The stem ties a hand stamp's wooden handle to its steel frame. The handle has a flat that tells the user which way up the stamp prints, so it must never turn or pull off.

All heights are from the frame's top face. The frame's top is 1 mm sheet with a 3 mm square hole. Underneath, wheels turn as close as 5.2 mm below the top face. A wooden neck stands on the frame, 11 mm high, with a 4.2 mm bore and a recess at its foot, 6.2 mm across and 1 mm deep. The handle sits on the neck and has a blind hole, 3.8 mm across, from 11 to 27 mm up.

The neck takes the printing push. The stem sees only pulling and twisting by hand, indoors. 50,000 a year, at low cost.

I cold-head the stem from 4 mm C10C wire. That wastes almost nothing at 50,000 a year, and the steel stays soft enough to rivet.

The lower end has to resist twist, so the tail is 3 mm square like the hole. A flange 6 mm across and 0.8 mm thick stands on the sheet, inside the neck's recess and clear of its ceiling. Underneath, the tail is riveted into a head 5 mm across and 1 mm thick, which stays 3.2 mm clear of the wheels.

The upper 15 mm goes into the handle. At 4 mm in a 3.8 mm hole it is a press fit, and a rolled knurl with glue keeps it from turning. The stem ends 26 mm up, which leaves 1 mm at the bottom of the hole for surplus glue. A 0.5 mm chamfer starts it in the wood. Zinc plating is enough indoors.

CAD program (FreeCAD, mm):

```python
"""Stem. Its flange stands on the frame's top, and its square tail is riveted over underneath."""

import FreeCAD as App
import Part
from FreeCAD import Vector

SHEET = 1.0
STEM_D, STEM_L, STEM_LEAD, FLANGE_D, FLANGE_H = 4, 26, 0.5, 6, 0.8
SQUARE, RIVET_D, RIVET_H = 3, 5, 1  # riveting swells the stem's tail until it fills the frame's square hole

stem = Part.makeCylinder(STEM_D / 2, STEM_L - STEM_LEAD)
lead = Part.makeCone(STEM_D / 2, STEM_D / 2 - STEM_LEAD, STEM_LEAD, Vector(0, 0, STEM_L - STEM_LEAD))
flange = Part.makeCylinder(FLANGE_D / 2, FLANGE_H)
tail = Part.makeBox(SQUARE, SQUARE, SHEET, Vector(-SQUARE / 2, -SQUARE / 2, -SHEET))
rivet = Part.makeCylinder(RIVET_D / 2, RIVET_H, Vector(0, 0, -SHEET - RIVET_H))

result = stem.multiFuse([lead, flange, tail, rivet]).removeSplitter()
Part.show(result)
```
